Inside a linear carriage's end cap, this piece forms the inner wall of two neighbouring U-turns for 3.175 mm balls, and passes grease evenly to both. Taking the steel end face as datum, with heights from midway between the rows and distances out from the rail's centre, the balls leave the rows 2.5 mm above and below, 7.4 out, and enter return bores 4.05 above and below, 13.2 out, in tracks 3.4 mm wide; an M2 screw passes at mid-height, 11.5 out, and the cap has a 1.5 mm hole at mid-height, 14.2 out, running from 2.2 to 4.1 mm deep. Grease arrives at the steel face 9.9 out and 4.9 above the middle, or below it when the piece is turned half round for the carriage's other side; 1.2 million are needed a year.

The rows and bores put each turn's mean radius at 3 mm, so a 3.4 mm track has its inner wall 1.3 mm from the turn's axis. I form it as a groove round a half drum of 2 mm radius, one drum for each turn, tilted 15 degrees to follow the balls. Acetal slides well against them and moulds cheaply in these numbers.

A web 2.2 mm thick joins the drums. Its 2.2 mm hole lets the screw through and leaves about 0.65 mm of wall to the tracks. A 1.55 mm peg on an ear presses into the cap's 1.5 mm hole, so the guide stays put while the cap is handled.

The back is flat against the steel and is also the mould's parting face. A duct in it, 1 mm wide and 0.6 mm deep, leads behind a turn to the middle, where it parts to both. It is symmetrical, so one part serves both sides of the carriage.

The model, in OpenSCAD:

```openscad
// Turn guide. Inner walls of the two turns of one side, on a web that the end screw passes and a peg holds in the cap

$fn = 96;
eps = 0.01;

ROW_X = 7.4;
ROW_Y = 2.5;
// return bores and U-turns
TRACK_D = 3.4;
TURN_R = 3;
TURN_TILT = 15;
SCREW_X = 11.5;
SCREW_CLEAR = 2.2;
PEG_D = 1.55;
LEAD_IN = 0.2;
FIT = 0.1;
GUIDE_R = 2;
GUIDE_PLAY = 0.03;
WEB_T = 2.2;
WEB_X0 = 9.4;
WEB_X1 = 13.4;
EAR_X = 14.2;
EAR_W = 2;
EAR_PEG_L = 1.6;
FEED_W = 1;
FEED_DEPTH = 0.6;

module upper_turn() {
    translate([ROW_X, ROW_Y]) rotate(TURN_TILT) translate([TURN_R, 0]) children();
}

module both_turns() {
    children();
    mirror([0, 1, 0]) children();
}

module peg(diameter, length) {
    rotate_extrude()
        polygon([
            [0, 0],
            [diameter / 2, 0],
            [diameter / 2, length - LEAD_IN],
            [diameter / 2 - LEAD_IN, length],
            [0, length]
        ]);
}

// Half the width, at x, of the wedge between the two turns of one side, beside away from their middle planes.
function web_y(x, beside) = ROW_Y + (x - ROW_X) * tan(TURN_TILT) - beside / cos(TURN_TILT);

// The web of a turn guide with the ear for its peg.
module guide_web(beside) {
    y0 = web_y(WEB_X0, beside);
    y1 = web_y(WEB_X1, beside);
    polygon([[WEB_X0, -y0], [WEB_X1, -y1], [WEB_X1, y1], [WEB_X0, y0]]);
    translate([EAR_X, 0]) square(EAR_W, center = true);
}

// Grease passes behind a turn to the middle of the web's end, and parts there evenly into both turns
module guide_duct() {
    translate([0, 0, -eps])
        linear_extrude(FEED_DEPTH + eps)
            both_turns() {
                upper_turn() hull() {
                    circle(d = FEED_W);
                    translate([0, TRACK_D / 2]) circle(d = FEED_W);
                }
                hull() {
                    translate([WEB_X0, 0]) circle(d = FEED_W);
                    upper_turn() circle(d = FEED_W);
                }
            }
}

// Inner wall of one turn, a half disc with the track around its rim
module turn_wall() {
    rotate([90, 0, 0])
        rotate_extrude(angle = 180)
            difference() {
                translate([0, GUIDE_PLAY - TRACK_D / 2]) square([GUIDE_R, TRACK_D + FIT]);
                translate([TURN_R, 0]) circle(d = TRACK_D);
            }
}

difference() {
    union() {
        both_turns() upper_turn() turn_wall();
        linear_extrude(WEB_T) guide_web(TRACK_D / 2 + GUIDE_PLAY);
        translate([EAR_X, 0, WEB_T]) peg(PEG_D, EAR_PEG_L);
    }
    guide_duct();
    translate([SCREW_X, 0, -eps]) cylinder(d = SCREW_CLEAR, h = WEB_T + 2 * eps);
}
```
